The rear ball bearing of a servo motor fixes the shaft lengthwise, and this part must keep its outer ring seated against 79 N, made up of 49 N of shaft load and 30 N of spring. From the bearing's rear face and axis, the outer ring is 22 mm across with a 17.2 mm seal inside it; three M2.5 threads at radius 14.5 mm, 120° apart, lie in lugs that end 0.15 mm below that face. A turning hub of 11.5 mm passes through the middle, an encoder part 7.6 mm wide overhangs 2.4 mm behind the face, 45° round from one thread, a glass disc turns 6.8 mm behind the face, a fixed ring of 37.6 mm bore surrounds it all, and 20,000 are needed a year.

Only 2.4 mm of height is free under the encoder part, so the part is a flat 2 mm plate, pierced and blanked from S355 and zinc plated. The screw heads, 2.1 mm high, stand beside the encoder part and end 2.7 mm short of the glass disc.

The 18.5 mm opening clears the seal by 0.65 mm a side and laps the outer ring by 1.75 mm. Three 7 mm ears with 2.7 mm holes reach the screws and stay 0.8 mm inside the surrounding ring. Radii of 2 mm blend them into the 25.2 mm body.

Because the bearing stands proud, the ears work as short levers. At 79 N each carries 26 N at 3.8 mm, which gives about 21 MPa in a section of 7 × 2 mm. The ring between the ears is only 3.35 × 2 mm and takes 0.58 of each ear's moment, which gives about 26 MPa. The screws' own preload bends it far more: near 360 N a screw the steel reaches its 355 MPa yield point, so the tightening torque has to be limited to 0.1 N·m. That gives about 200 N a screw, and the 600 N of all three still far exceeds the 79 N.

The model, in build123d:

```python
"""Bearing retainer."""

import math
from build123d import *

M25_CLEAR = 2.7
YOKE_SCREW_ANGLE = 105
LUG_R = 14.5
RETAINER_T, RETAINER_ID, RETAINER_OD, RETAINER_EAR_D = 2, 18.5, 25.2, 7


def polar(radius, angle):
    return radius * math.cos(math.radians(angle)), radius * math.sin(math.radians(angle))


def circle_of(radius, count, first):
    return [polar(radius, first + 360 * k / count) for k in range(count)]


LUG_HOLES = circle_of(LUG_R, 3, YOKE_SCREW_ANGLE)

with BuildPart() as retainer:
    with BuildSketch() as outline:
        Circle(RETAINER_OD / 2)
        with Locations(*LUG_HOLES):
            Circle(RETAINER_EAR_D / 2)
        fillet([v for v in outline.vertices() if abs(math.hypot(v.X, v.Y) - RETAINER_OD / 2) < 0.01 and min(math.dist((v.X, v.Y), lug) for lug in LUG_HOLES) < RETAINER_EAR_D], 2)
        Circle(RETAINER_ID / 2, mode=Mode.SUBTRACT)
        with Locations(*LUG_HOLES):
            Circle(M25_CLEAR / 2, mode=Mode.SUBTRACT)
    extrude(amount=RETAINER_T)

result = retainer.part
```
